This arm of a bicycle caliper brake carries the end of the cable housing and one brake pad, and swings on the centre bolt.

Datum: the pivot axis is z, pointing forward, with zero at the front face of the other arm's boss. x points to the wheel hub, and −y is the cable side.

- Pivot: pressed-in bush, 10 mm outside, with a 15 mm flange behind; boss between z = −20 and −11.
- Pad: M6 bolt through (40, −27, 1), adjustable by 12 mm from x = 34.8 to 46.3 and rising 3.3 mm forward. The shoe's seat splays 7° outward toward the hub.
- Housing adjuster: seat at (−42.6, −44, −8), axis along (−0.995, 0.105, 0). M6 barrel, 5.2 mm across flats, must not turn. Its nut's ridge, 4.7 mm in radius, must catch each half turn.
- Spring peg: 3 mm shank at (26.5, −29.7), shoulder at z = −17.
- Loads: 600 N along the housing, up to 750 N on the pad, 250 N of drag.
- Outdoors, in view; 100,000 a year.

Three places must be joined: pivot, pad and housing. A Y does this, with a short stem from the boss to an arched limb that runs from housing to pad.

The cable limb is worst loaded about 18 mm above the pivot. There it is about 10 mm across and 6.3 mm deep, so 600 N × 19 mm / 62 mm³ gives about 185 MPa. That is too much for ordinary cast aluminium, so the arm is forged in 7075-T6, which yields at about 500 MPa. Forging brings 3° of draft, round sections and filleted junctions.

The boss is faced and bored after forging, with a chamfer to lead the bush in. The pad end gets a flat inner face and a slot of 6.5 by 18 mm, which gives the M6 bolt its 12 mm. A broached hole, 5.3 by 6.3 mm, keeps the barrel from turning. Across the seat runs a notch of 5 mm radius, 0.6 mm deep, for the nut's ridge. Polishing and anodising finish the visible surface.

The part in FreeCAD (millimetres):

```python
"""Rear arm."""

import FreeCAD as App
import Part
from FreeCAD import Vector
from math import cos, radians, sin, sqrt, tan

BOSS_D = 17.5
BUSH_D = 10
BUSH_WALL = 1
END_PLAY = 0.04  # for each arm, set by a nut on the centre bolt
REAR_BOSS = (-20, -10 - BUSH_WALL - END_PLAY)
COLLAR = (-30.2, REAR_BOSS[0] - BUSH_WALL)
WIRE = 2.4
LEG_ANGLE = 33
LEG_R = 45
ARC_TO_PEG = 31
COIL_R = 5.5
COIL_PITCH = 2.5
COIL_TURNS = 3
SPRING_X, SPRING_Z, BRIDGE, KINK, KINK_R, LEAD_IN = -4.5, COLLAR[0] + WIRE / 2, 5.3, 34, 6, 10  # the return spring's kinks locate it at both ends of the centre bolt's groove
COIL_ANGLE = 360 * COIL_TURNS + 90 - KINK - LEG_ANGLE


def turned(position, angle=0):
    """A place turned about Z."""
    return App.Placement(Vector(*position), App.Rotation(Vector(0, 0, 1), angle))


def frame(origin, x_dir, z_dir):
    """A place with its X and Z axes along the given directions."""
    return App.Placement(origin, App.Rotation(x_dir, z_dir.cross(x_dir), z_dir, "ZXY"))


def placed(shape, place):
    """A shape with its geometry moved to a place."""
    shape.transformShape(place.toMatrix(), True)
    return shape


def unified(shape):
    """A shape with its split faces and edges merged, on curved surfaces too."""
    merger = Part.ShapeUpgrade.UnifySameDomain(shape, True, True, True)
    merger.build()
    return merger.shape()


COIL = turned((SPRING_X + KINK_R, BRIDGE, SPRING_Z), 180 - KINK) * turned((KINK_R - COIL_R, -LEAD_IN, 0))
LEG = COIL * turned((0, 0, COIL_PITCH * COIL_ANGLE / 360), -COIL_ANGLE) * turned((COIL_R, 0, 0), -90)
PEG_SHANK = 3
PEG_GRIP = 5
PEG_SEAT = -17
SLEEVE_D = 5.6


def on_leg(arc):
    """A place on the spring's leg, with X along the wire."""
    return LEG * turned((0, -LEG_R, 0), -arc) * turned((0, LEG_R, 0))


PEG_X, PEG_Y = tuple((on_leg(ARC_TO_PEG) * turned((0, (WIRE + SLEEVE_D) / 2, 0))).Base)[:2]
CABLE_Z, CABLE_ANGLE = -8, radians(6)
ADJUSTER = frame(Vector(-42.6, -44, CABLE_Z), Vector(-sin(CABLE_ANGLE), -cos(CABLE_ANGLE), 0), Vector(-cos(CABLE_ANGLE), sin(CABLE_ANGLE), 0))
SEAT_D, SEAT_END_D, SEAT_L = 15, 10, 9
NOTCH_R, NOTCH_DEPTH = 5, 0.6
GUIDE_HOLE = (5.3, 6.3, 1.5)  # keeps the barrel from turning
MOUTH_D, MOUTH_DEPTH = 8, 2
REACH = 40
SHOE_Z = 1
SHOE_Y = 27
SPLAY = 7  # the open arms' slotted ends stand out by so much, and come parallel at the rim: the pads land flat, with a trace of toe-in
SLOT_W, SLOT_L, SLOT_ANGLE, TAB_T = 6.5, 18, 16, 5
SLOT_SHIFT = 0.6
DISH_W, DISH_R = 14.6, 1
FACE_UP = 15.5  # the arms are flat inside from so far above the bolt
DRAFT, STOCK, BLEND = 3, 1.2, 3
TAB = [(40.5, 29.8, 0, 8.4, -10.2, 9.6, 0.6, 1), (45.4, 30.4, 0, 8.4, -9, 10.6, 2, 1), (49.4, 30.8, 0, 8.2, -7.4, 10.4, 2.6, 1),
       (52, 31, 0, 7.8, -5.2, 9.2, 2.8, 1), (53.6, 30.9, 0, 7.1, -2, 7, 2.8, 1), (54.5, 30.7, 0, 6.1, 1.4, 4.2, 2.8, 1)]
REAR_ARCH = [(-40, -41.1, 0, 4.2, -10.4, -5.8, -8, 0.2), (-35, -39.3, 0, 6, -12, -5.4, -8.2, 0.2), (-30, -36.7, 0, 8.6, -13.2, -6.4, -9.5, 0.3),
             (-24, -32.1, 0, 11.6, -14.2, -7.8, -11, 0.4), (-18, -26.8, 0, 13, -15.6, -9.3, -12.5, 0.5), (-12, -22.1, 0, 13.8, -17.2, -10.7, -14.1, 0.5),
             (-6, -19, 0, 14.4, -18.4, -11.2, -15, 0.4), (-1, -18.2, 0, 15.4, -19.2, -11.3, -15.2, 0.3), (4, -20.8, 0, 18.4, -19.6, -11.3, -15.4, 0.4),
             (9, -25.5, 0, 19, -19.6, -11, -15.8, 0.4), (14, -29, 0, 15, -19, -9.8, -15.2, 0.4), (19, -30.2, 0, 12, -17.6, -7.4, -13.2, 0.5),
             (23, -29.7, 0, 10, -17, -1.8, -10.4, 0.7), (27, -29.2, 0, 9.2, -14.8, 5, -6, 0.9), (31, -29, 0, 8.6, -13.2, 7.8, -2.8, 1),
             (35.5, -29.3, 0, 8.4, -11.8, 8.6, -1, 1), *[(x, -y, *rest) for x, y, *rest in TAB]]
REAR_STEM = [(0, 0, -90, 14, -19.4, -11.6, -15.2, 0.5), (-0.2, -6, -90, 14.4, -19.2, -11.6, -15.2, 0.5), (-0.4, -11, -90, 15.8, -19, -11.6, -15.2, 0.4),
             (-0.5, -16, -90, 20, -18.8, -11.7, -15.2, 0.3), (-0.5, -21, -90, 22, -18, -12.4, -15.2, 0.3)]
OVAL = [(0, 0.45), (0.12, 0.9), (0.35, 1.19)]  # the poles of a quarter of an oval section
REAR_PARTING = REAR_STEM[0][6]


def limb(rows):
    """A forged limb: each section is two arches that lean in from the parting line by the draft."""
    sections = []
    for x, y, heading, width, back, front, parting, square in rows:
        place = turned((x, y, parting), heading)
        poles = [(0, 0), *[(u * (1 - square), v + (1.016 - v) * square) for u, v in OVAL]]
        arches = []
        for height in (front - parting, back - parting):
            halves = []
            for inward in (1, -1):
                halves.append([place.multVec(Vector(0, inward * ((u - 0.5) * width + v * abs(height) * tan(radians(DRAFT))), v * height)) for u, v in poles])
            arch = Part.BezierCurve()
            arch.setPoles(halves[0] + halves[1][::-1])
            arches.append(arch.toShape())
        sections.append(Part.Wire(arches))
    return Part.makeLoft(sections, True, False, False, 8)


def boss(diameter, faces, parting, corner=1):
    """A forged round boss with draft, and with stock on both faces."""
    r, slope = diameter / 2, radians(DRAFT)
    back, front = ((r - abs(z - parting) * tan(slope), z) for z in (faces[0] - STOCK, faces[1] + STOCK))
    flat = corner * tan(radians(45 - DRAFT / 2))  # from a sharp corner to the ends of its rounding
    dx, dz = flat * sin(slope), flat * cos(slope)
    side = []  # a conic, with the parting line as its middle pole
    for i in range(1, 16):
        t = i / 16
        a, b, c = (1 - t) ** 2, 6 * 2 * t * (1 - t), t ** 2
        x, z = ((a * p + b * q + c * s) / (a + b + c) for p, q, s in zip(back, (r, parting), front))
        side.append(Vector(x, 0, z))

    back_axis, front_axis = Vector(0, 0, back[1]), Vector(0, 0, front[1])
    back_flat, front_flat = Vector(back[0] - flat, 0, back[1]), Vector(front[0] - flat, 0, front[1])
    back_side, front_side = Vector(back[0] + dx, 0, back[1] + dz), Vector(front[0] + dx, 0, front[1] - dz)
    middle = radians(45 + DRAFT / 2)  # halfway round each rounding
    out, rise = corner * cos(middle), corner * (1 - sin(middle))
    curve = Part.BSplineCurve()
    curve.interpolate(Points=[back_side, *side, front_side], InitialTangent=Vector(dx, 0, dz), FinalTangent=Vector(-dx, 0, dz))
    outline = Part.Wire([
        Part.LineSegment(back_axis, back_flat).toShape(),
        Part.Arc(back_flat, back_flat + Vector(out, 0, rise), back_side).toShape(),
        curve.toShape(),
        Part.Arc(front_side, front_flat + Vector(out, 0, -rise), front_flat).toShape(),
        Part.LineSegment(front_flat, front_axis).toShape(),
        Part.LineSegment(front_axis, back_axis).toShape(),
    ])
    return Part.Face(outline).revolve(Vector(0, 0, 0), Vector(0, 0, 1), 360)


def blended(body, other, radius=BLEND):
    """Two forged shapes as one, with a fillet all round their junction."""
    old = Part.Compound(body.Edges + other.Edges)

    def is_new(edge):
        middle = edge.valueAt((edge.FirstParameter + edge.LastParameter) / 2)
        return old.distToShape(Part.Vertex(middle))[0] > 1e-3

    joined = unified(body.fuse(other))
    return unified(joined.makeFillet(radius, [edge for edge in joined.Edges if is_new(edge)]))


def shoe_seat(side):
    """Where the shoe's bolt leaves the flat inside of an arm, with X down that flat. side: -1 on the cable side."""
    return turned((REACH, side * SHOE_Y, SHOE_Z), side * SPLAY)


def slot_plane(side):
    """The seat of the shoe's washer on an arm: X along the slot, Z outward."""
    along = Vector(cos(radians(SLOT_ANGLE)), 0, sin(radians(SLOT_ANGLE)))
    return shoe_seat(side) * frame(Vector(0, side * TAB_T, 0) + along * SLOT_SHIFT, along, Vector(0, side, 0))


def slot(length, width, height):
    """A bar with round ends along X, centred on the origin and raised along Z."""
    r, half = width / 2, (length - width) / 2
    outline = Part.Wire([
        Part.LineSegment(Vector(-half, -r, 0), Vector(half, -r, 0)).toShape(),
        Part.Arc(Vector(half, -r, 0), Vector(half + r, 0, 0), Vector(half, r, 0)).toShape(),
        Part.LineSegment(Vector(half, r, 0), Vector(-half, r, 0)).toShape(),
        Part.Arc(Vector(-half, r, 0), Vector(-half - r, 0, 0), Vector(-half, -r, 0)).toShape(),
    ])
    return Part.Face(outline).extrude(Vector(0, 0, height))


def machined(forging, faces, side):
    """What both arms get: faced boss, chamfered bush seat, peg seat, shoe face, dish and slot."""
    peg = Vector(PEG_X, side * PEG_Y, PEG_SEAT)
    shoe_face = shoe_seat(side) * turned((20 - FACE_UP, -5 * side, -30))
    dish = slot(SLOT_L - SLOT_W + DISH_W, DISH_W, 5)
    dish = dish.makeFillet(DISH_R, [edge for edge in dish.Edges if edge.CenterOfMass.z < 0.1])
    for tool in (
        Part.makeCylinder(BOSS_D / 2 + 1, 10, Vector(0, 0, faces[1])),
        Part.makeCylinder(BOSS_D / 2 + 1, 10, Vector(0, 0, faces[0] - 10)),
        Part.makeCone(BUSH_D / 2 + BUSH_WALL, BUSH_D / 2 - BUSH_WALL, 2 * BUSH_WALL, Vector(0, 0, faces[0])),
        Part.makeCylinder(BUSH_D / 2, 60, Vector(0, 0, -30)),
        Part.makeCylinder(5, 10, peg - Vector(0, 0, 10)),
        Part.makeCylinder(PEG_SHANK / 2, PEG_GRIP + 1, peg),
        placed(slot(40, 10, 50), shoe_face),
        placed(dish, slot_plane(side)),
        placed(slot(SLOT_L, SLOT_W, -TAB_T - 1), slot_plane(side)),
    ):
        forging = unified(forging.cut(tool))
    return forging


def peg_pad(side):
    pad = Part.makeCone(3, 3.6, 7, Vector(PEG_X, side * PEG_Y, PEG_SEAT - STOCK))
    return pad.makeFillet(1, [min(pad.Edges, key=lambda edge: edge.CenterOfMass.z)])


def adjuster_eye():
    barrel_r, corner_r = 22, 1
    top, bottom = Vector(0, 0, 1.5), Vector(0, 0, -SEAT_L - 0.4)
    rim, foot = Vector(SEAT_D / 2, 0, 1), Vector(SEAT_END_D / 2, 0, -SEAT_L)
    chord = rim - foot
    outward = Vector(chord.z, 0, -chord.x).normalize()
    centre = (rim + foot) * 0.5 - outward * sqrt(barrel_r ** 2 - (chord.Length / 2) ** 2)

    def rounding(apex, corner, turn):
        """The start, middle and end of a corner's rounding, from the end face to the barrel."""
        along = (corner - apex).normalize()
        inward = Vector(along.z, 0, -along.x) * turn
        start = apex + inward * corner_r - centre
        run = start.dot(along)
        reach = sqrt(run ** 2 - start.dot(start) + (barrel_r - corner_r) ** 2) - run
        middle = centre + start + along * reach
        on_face = middle - inward * corner_r
        on_barrel = centre + (middle - centre) * (barrel_r / (barrel_r - corner_r))
        crown = middle + ((on_face + on_barrel) * 0.5 - middle).normalize() * corner_r
        return on_face, crown, on_barrel

    upper = rounding(top, rim, 1)
    lower = rounding(bottom, foot, -1)
    half = Part.Wire([
        Part.LineSegment(top, bottom).toShape(),
        Part.LineSegment(bottom, lower[0]).toShape(),
        Part.Arc(*lower).toShape(),
        Part.Arc(lower[2], centre + outward * barrel_r, upper[2]).toShape(),
        Part.Arc(*upper[::-1]).toShape(),
        Part.LineSegment(upper[0], top).toShape(),
    ])
    return placed(Part.Face(half).revolve(Vector(0, 0, 0), Vector(0, 0, 1), 360), ADJUSTER)


def rear_forging():
    arch = blended(blended(limb(REAR_ARCH), adjuster_eye(), 2), peg_pad(-1), 2)
    return blended(arch, blended(limb(REAR_STEM), boss(BOSS_D, REAR_BOSS, REAR_PARTING)))


notch_centre = ADJUSTER.multVec(Vector(0, 0, NOTCH_R - NOTCH_DEPTH))
mouth_end = Vector(0, 0, MOUTH_DEPTH - SEAT_L)  # on the adjuster's axis
guide_hole = Part.makeBox(GUIDE_HOLE[0], GUIDE_HOLE[1], SEAT_L, Vector(-GUIDE_HOLE[0] / 2, -GUIDE_HOLE[1] / 2, -SEAT_L))
guide_hole = guide_hole.makeFillet(GUIDE_HOLE[2], [edge for edge in guide_hole.Edges if abs(edge.tangentAt(edge.FirstParameter).z) > 0.5])

arm = machined(rear_forging(), REAR_BOSS, -1)
for tool in (
    placed(Part.makeBox(20, 20, 5, Vector(-10, -10, 0)), ADJUSTER),
    Part.makeCylinder(NOTCH_R, 20, notch_centre - Vector(0, 0, 10)),
    placed(Part.makeCylinder(MOUTH_D / 2, 8, mouth_end - Vector(0, 0, 8)), ADJUSTER),
    placed(Part.makeCone(MOUTH_D / 2, 0, 0.3 * MOUTH_D, mouth_end), ADJUSTER),
    placed(guide_hole, ADJUSTER),
):
    arm = unified(arm.cut(tool))
if not arm.isValid():
    arm.fix(1e-6, 1e-7, 0.01)

result = arm
Part.show(result)
```
